- **What it does:** closes the space under a wardrobe's floor panel at the front, and props that panel. A second one does the same at the rear.
- **Sides:** inner faces 699 mm apart. From each, two 8 mm dowels stand out 20 mm, at 30.5 and 62.5 mm above the room floor, in the middle of this part's thickness.
- **Floor panel:** underside 90 mm above the room floor, lying on this part.
- **Room floor:** the sides stand on 3 mm glides; this part must not touch carpet or boards before they do.
- **Load:** half of 250 N, spread along the length. The floor panel may sag 3 mm at most.
- **Surroundings:** heated bedroom; the outer face is white and in view.
- **Quantity:** 2,000 a year.

The part is a strip of white-faced MDF, 699 × 87 × 16 mm. Its height fills the space from the glides' 3 mm up to the floor panel at 90 mm, so it props the panel without taking the wardrobe's weight off the glides.

Standing on edge, it is stiff. I = 16 × 87³/12 = 878,000 mm⁴, and 125 N over 699 mm bends it about 0.25 mm with E taken as 2,500 MPa.

A panel saw cuts it and a jig bores the ends. Each end has two 8 mm holes, 32 mm apart and 21.5 mm deep, for 20 mm of dowel and some glue. Two dowels stop it from twisting when a foot knocks it. The 16 mm thickness leaves 4 mm of board on each side of a hole. Both ends are alike, so front and rear use the same piece.

CAD program (CadQuery, mm):

```python
"""Wide plinth, centred on the origin; z = 0 is 46.5 mm above the room floor."""

import cadquery as cq

BOARD = 16
DOOR_W, DOOR_GAP = 364, 3
WIDE = 2 * DOOR_W + DOOR_GAP
FLOOR_Z = 98
GLIDE_H = 3
PLINTH_H = FLOOR_Z - BOARD / 2 - GLIDE_H
SYSTEM = 32
DOWEL_D, DOWEL_L, DOWEL_IN = 8, 30, 10  # length in a board's face
END_DEPTH = DOWEL_L - DOWEL_IN + 1.5

width = WIDE

length = width - 2 * BOARD
plinth = (
    cq.Workplane("XY")
    .box(length, BOARD, PLINTH_H)
    .faces(">X")
    .workplane()
    .pushPoints([(0, -SYSTEM / 2), (0, SYSTEM / 2)])
    .hole(DOWEL_D, END_DEPTH)
    .faces("<X")
    .workplane()
    .pushPoints([(0, -SYSTEM / 2), (0, SYSTEM / 2)])
    .hole(DOWEL_D, END_DEPTH)
)

result = plinth
```
